Inside a robot joint, a thin cable tube turns with the output at up to 14 rpm. Its rear end must run in a ball bearing that is much larger than the tube. This part fills the difference.

Measured forward from the tube's rear end:
- Tube: 25.96 outside for 9 mm, then a 27 shoulder; 23.5 bore, full of cables that nothing may touch. It has a 2.6 cross hole through one wall, at 3.7.
- Bearing: 45 × 55 × 6, from 1.5 to 7.5. It sits in the rear cover and slides on from behind, after this part is fixed. It needs 0.5 of axial freedom.
- Cover: a 46 opening round the last 1 mm.
- The tube must come out again for service, so no glue.

Load: the side pull of the cables. Quantity: 500 a year.

The bearing's ring slides on this part each time the cover comes off. Aluminium would score, so it is stainless 304, turned with journal and bore in one chucking.

The bore is 26 and the journal 44.96. In front, a collar of 47.5, 1 mm thick, stops 0.5 short of the bearing and gives it its freedom.

One radial M2.5 × 10 countersunk screw fixes sleeve and tube. It is threaded in the sleeve's thick wall and seats on its own head, so its depth is certain: the tip ends 22.5 − 0.3 − 10 = 12.2 from the axis. That is inside the tube's wall, which runs from 11.75 to 12.98, and short of the cables.

The screw lies under the bearing. The countersink is therefore 6.1 wide, which sinks the head 0.3 below the journal, and the ring slides over it. Once the cover is off, one screw frees the tube's rear end.

The model, in CadQuery:

```python
"""Bearing sleeve. Its z runs rearward from the collar's front face, so the tube's rear end is at z = 9.
Names that end in _Z are stations, measured rearward from the joint's output face."""

import cadquery as cq

M2_5_D = 2.5
PILOT_PLAY = 0.04  # H7/g6, off the spigot
LEAD_IN, EDGE = 0.5, 0.3
FLOAT = 0.5  # between the collar and the bearing's sliding ring
END_Z = 147.7
SINK_M2_5 = 5.5
TUBE_TAIL_D = 26
TAIL_BORE, TAIL_Z = 45, 140.2
SLEEVE_SCREW_Z = 144
SLEEVE_HEAD_SUNK = 0.3
SLEEVE_SINK = SINK_M2_5 + 2 * SLEEVE_HEAD_SUNK
SLEEVE_Z = TAIL_Z - 1.5

sleeve = (
    cq.Workplane("XY")
    .circle((TAIL_BORE + 2.5) / 2)
    .extrude(TAIL_Z - FLOAT - SLEEVE_Z)
    .faces(">Z")
    .workplane()
    .circle((TAIL_BORE - PILOT_PLAY) / 2)
    .extrude(END_Z - (TAIL_Z - FLOAT))
    .faces(">Z")
    .workplane()
    .hole(TUBE_TAIL_D)
)
sleeve = sleeve.faces("<Z").edges().chamfer(EDGE)
sleeve = sleeve.faces(">Z").edges(cq.selectors.RadiusNthSelector(0)).chamfer(EDGE)
sleeve = sleeve.faces(">Z").edges(cq.selectors.RadiusNthSelector(-1)).chamfer(LEAD_IN)

sleeve = (
    sleeve.copyWorkplane(cq.Workplane("YZ", origin=(TAIL_BORE / 2, 0, 0)))
    .pushPoints([(0, SLEEVE_SCREW_Z - SLEEVE_Z)])
    .cskHole(M2_5_D, SLEEVE_SINK, 90, depth=TAIL_BORE / 2)
)

result = sleeve
```
